In a toy gearbox, a crown gear turning at up to 1,500 rpm must be kept from sliding along its fixed 3 mm shaft too deep into the motor pinion, whose roots its tooth tips clear by 0.16 mm at most. The part fills the space between the gear's 4.8 mm hub end, taken as zero, and a 4.6 mm boss on the case 6.75 mm away, leaving about 0.25 mm of end play in all. The drive pushes the gear the other way, where it has 0.1 mm more room, so only knocks load this part; the pinion's end turns 3.26 mm from the shaft's axis beside it, the box is dry, and 100,000 are needed a year.

A loose tube does this, at a length of 6.7 mm. A 6.5 mm tube leaves the 0.25 mm of play asked for, which is too much: a knock bottoms the gear's teeth in the pinion after 0.16 mm at most, before the tube stops the gear. The 6.7 mm tube leaves 0.05 mm here and, with the 0.1 mm on the gear's far side, 0.15 mm in all to keep the gear from binding. The bore is at least 3.2 mm, so it slips over the 3 mm shaft and may turn or stand still.

The outside could grow to nearly 6.5 mm before it met the pinion. I stop at 4.9 mm, which covers the gear's hub end and leaves 0.8 mm to the pinion.

It rubs on a turning gear whenever a knock closes the play, so it is acetal, which needs no grease. Injection moulding gives the length directly, without a cutting step. Bore and outside both narrow toward the same end by half a degree a side. That lets a plain two-plate mould release the tube and keeps its wall even.

CAD program (CadQuery, mm):

```python
"""Gear spacer."""

from math import radians, tan
import cadquery as cq

DRAFT = 1  # degrees, the included angle of bore and outside
LEAN = tan(radians(DRAFT / 2))  # what each side leans in per mm of length
CROWN_HUB_D = 4.8
COUNTER_D = 3
GEAR_SPACER_L = 6.7  # leaves 0.05 mm of the space, so the tube stops the gear before its teeth bottom in the pinion
GEAR_SPACER_BORE = COUNTER_D + 0.2

outer = CROWN_HUB_D + 0.1
bore = GEAR_SPACER_BORE
length = GEAR_SPACER_L

lean = length * LEAN
result = (
    cq.Workplane("XZ")
    .polyline([(bore / 2 + lean, 0), (outer / 2, 0), (outer / 2 - lean, length), (bore / 2, length)])
    .close()
    .revolve(360, (0, 0, 0), (0, 1, 0))
)
```
